Last gear in the drive of a small toy car, fixed on the wheel's axle. Datum: the wheel's mid-plane, Y along the axle, in mm.
- Mate: nylon gear, 10 teeth, module 0.4, 20 degrees, profile shift +0.3, teeth from Y 4.5 to 6.7; centre distance 8.0; ratio 3 to 1.
- The mate's larger gear begins at Y 6.7 and overlaps this one in side view.
- Axle: 1.5 diameter steel, knurled under the gear.
- Wheel hub: ends at Y 3.0, 3.6 diameter; the gear is pressed on until it butts there.
- Lid between wheel and gears: Y 3.2 to 4.1, with a 4.05 hole.
- Case: floor at Y 6.5, pocket 13.2 across.
- Torque up to 21.4 mNm, both ways; greased for life.
- 100,000 a year.

Three to one on 10 teeth means 30 teeth. The mate is shifted out by 0.3, so this gear is shifted in by 0.3, which keeps the centre distance at exactly 8.0 mm. It comes out 12.6 mm across the tips, about 0.3 mm clear of the pocket all round.

At a 6 mm pitch radius, 21.4 mNm is 3.6 N on the tooth. With a face 1.4 mm wide and a form factor of 0.3, the root sees about 21 MPa. Moulded acetal takes that, and it runs well against nylon. The teeth end at Y 5.9, which leaves 0.8 mm to the mate's larger gear.

A hub 3.6 mm across and 3.35 mm long reaches through the lid and butts on the wheel, so the press needs no gauge. It also gives the axle's knurl a long grip, and leaves 0.15 mm of end play to the case's floor.

CAD program (build123d, mm):

```python
"""Wheel gear."""

import math
from functools import cache
from build123d import *

SKIN_DRAFT = 1.5
PRESS = 0.01  # a hole is this much under the pin that is pressed into it; the pin's knurl stands higher, and holds it
END_PLAY = 0.15  # beside a wheel or gear
LEAD_IN = 0.3
HUB_BOSS_D = 3.6
HUB_BOSS_Y = 3
AXLE_D = 1.5
MODULE, PRESSURE_ANGLE, SHIFT, THINNING = 0.4, 20, 0.3, 0.04  # each small gear is shifted out, and its mate in
WHEEL_TEETH = 30
SMALL_ADDENDUM = 0.45
GEAR_WIDTH = 1.4
GEAR_BOSS_HIGH = 0.25
CASE_WALL = 0.9
LID_Y = 3.2
CASE_Y = LID_Y + CASE_WALL
GEAR_Y = CASE_Y + END_PLAY + GEAR_BOSS_HIGH
SHALLOW_Y = 6.5
ON_BASE = (Align.CENTER, Align.CENTER, Align.MIN)


def lean(run, angle=SKIN_DRAFT):
    """How far a drafted face leans over that run."""
    return abs(run) * math.tan(math.radians(angle))


def turned(point, angle):
    c, s = math.cos(math.radians(angle)), math.sin(math.radians(angle))
    return point[0] * c - point[1] * s, point[0] * s + point[1] * c


def outline(plane, corners, inset=0):
    """A face through corners (u, v) or (u, v, radius)."""
    anticlockwise = sum(a[0] * b[1] - a[1] * b[0] for a, b in zip(corners, [*corners[1:], corners[0]])) > 0
    with BuildSketch(plane) as face:
        Polygon(*[corner[:2] for corner in corners[::1 if anticlockwise else -1]], align=None)
        for u, v, radius in (corner for corner in corners if len(corner) == 3):
            fillet(face.vertices().sort_by_distance((u, v, 0))[0], radius)
        if inset:
            offset(amount=-inset, kind=Kind.INTERSECTION)
    return face.sketch


def standing(root, tip):
    """The place at the root of a feature, with Z toward its tip, and the feature's height."""
    run = Vector(tip) - Vector(root)
    return Plane(root, x_dir=(0, 1, 0) if run.X else (1, 0, 0), z_dir=run).location, run.length


def pin_hole(mouth, floor, d, draft=0):
    """A bore with a lead-in at its mouth."""
    place, deep = standing(mouth, floor)
    with BuildPart() as part:
        section = [(0, 0), (d / 2 + 0.6 * LEAD_IN, 0), (d / 2, LEAD_IN), (d / 2 - lean(deep, draft), deep), (0, deep)]
        revolve(outline(Plane.XZ, section), Axis.Z)
    return place * part.part


def tip_radius(teeth, shift):
    """A small gear's teeth are cut back, to keep a land."""
    return MODULE * teeth / 2 + min(MODULE * (1 + shift), SMALL_ADDENDUM)


def teeth_outline(plane, teeth, shift):
    """An involute spur gear with a tooth on +X."""
    alpha, pitch_r = math.radians(PRESSURE_ANGLE), MODULE * teeth / 2
    base, root, tip = pitch_r * math.cos(alpha), pitch_r - MODULE * (1.25 - shift), tip_radius(teeth, shift)
    thick = MODULE * (math.pi / 2 + 2 * shift * math.tan(alpha)) - THINNING

    def flank(r, side, tooth):
        roll = math.acos(min(1, base / r))
        half = thick / (2 * pitch_r) + math.tan(alpha) - alpha - math.tan(roll) + roll
        return turned((r, 0), 360 * tooth / teeth + side * math.degrees(half))

    start = max(base, root)
    radii = (start, (start + tip) / 2, tip)
    with BuildSketch(plane) as gear:
        with BuildLine():
            for k in range(teeth):
                ThreePointArc(*[flank(r, -1, k) for r in radii])
                Line(flank(tip, -1, k), flank(tip, 1, k))
                ThreePointArc(*[flank(r, 1, k) for r in reversed(radii)])
                gap = [flank(root, 1, k), flank(root, -1, k + 1)]
                Polyline(*([flank(start, 1, k), *gap, flank(start, -1, k + 1)] if root < base else gap))
        make_face()
    return gear.sketch


@cache
def make_wheel_gear():
    """Its hub reaches through the lid and butts on the wheel's. Z runs along the brief's Y, from an origin at Y 3.0, where the two hubs meet."""
    long = SHALLOW_Y - END_PLAY - HUB_BOSS_Y
    with BuildPart() as gear:
        extrude(teeth_outline(Plane.XY.offset(GEAR_Y - HUB_BOSS_Y), WHEEL_TEETH, -SHIFT), amount=GEAR_WIDTH)
        Cylinder(HUB_BOSS_D / 2, long, align=ON_BASE)
        add(pin_hole((0, 0, 0), (0, 0, long), AXLE_D - PRESS), mode=Mode.SUBTRACT)
    return gear.part


result = make_wheel_gear()
```
